A strong spring in a switch mechanism pushes against a plastic seat that rocks a little. The seat needs an axle across the mechanism's box.

Datum: outer face of the box's back, where the axle begins; Z along the axle.
- The back is 1.5 mm thick with a 5.1 mm hole.
- The lid has a 5.1 mm socket that ends at Z 64.1. Its mouth at Z 60.3 is a cone, 6.9 mm wide. The lid goes on last, blind, over two such axles.
- The seat has a half-round groove for the axle, 5.1 mm wide and open toward the wall, and lies between Z 2 and Z 20. It must not wander along the axle toward the lid.
- The spring pushes with up to 509 N, centred on Z 11.
- A wall stands 4 mm from the axle's centre line.
- The axle goes in from the lid's side, along the seat's groove.
- 40,000 a year.

Holes and socket settle a diameter of 5 mm and a length of 64 mm. What remains is the strength, and a way to hold the seat.

The lid carries about 85 N of the 509 N, 51 mm away from the load. Taken as a point load, that bends the pin with 4.3 N m, or 350 MPa. Soft steel would be near its limit, so I use 23MnB4, a heading steel that can be hardened. After heading, the pin must be hardened and tempered to class 8.8, which yields at 640 MPa; left soft, this steel is hardly better than the other.

A bead 7.4 mm across and 1.5 mm thick begins at Z 20.2, just past the seat, and stops it from moving toward the lid. It clears the wall by 0.3 mm. Heading forms the bead from the wire, where turning would cut the whole length down from thicker bar.

The lid end has a 0.9 mm chamfer. Its 3.2 mm tip enters the 6.9 mm cone from up to 1.8 mm off its place. Toward the wall, the bead stops the tip after about 1 mm. Sideways, 0.1 mm of play in the 1.5 mm back lets it stray about 4 mm, and then it misses the cone. So the pin as drawn doesn't suit a lid that goes on blind. A gauge over the tips wouldn't help, as it must come off before the lid goes on. The foot needs ridges, 5.3 mm across from Z 0.3 to Z 1.5, formed before hardening, and must be pressed squarely into the 5.1 mm hole, which takes up the play. Whether both tips then stay within 1.8 mm against the push of the springs until the lid is down must be tried on the first boxes. The other end has 0.3 mm, enough to find the hole in the back.

CAD program (build123d, mm):

```python
"""Seat pin. Stands between the case's back and its front, which finds its point; the bead keeps the seat in place"""

from build123d import *

FOOT_T = 2.5
PIN_D = 5
SEAT_L = 18
SPRING_Z = 13.5
BEAD_D = 7.4
BEAD_T = 1.5
SEAT_PIN_L, SEAT_PIN_POINT, BEAD_Z = 64, 0.9, SPRING_Z + SEAT_L / 2 + 0.2 - FOOT_T
ON_FACE = (Align.CENTER, Align.CENTER, Align.MIN)

with BuildPart() as pin:
    Cylinder(PIN_D / 2, SEAT_PIN_L, align=ON_FACE)
    for end, size in ((0, 0.3), (-1, SEAT_PIN_POINT)):
        chamfer(pin.edges().sort_by(Axis.Z)[end], size)
    with Locations((0, 0, BEAD_Z)):
        Cylinder(BEAD_D / 2, BEAD_T, align=ON_FACE)

result = pin.part
```
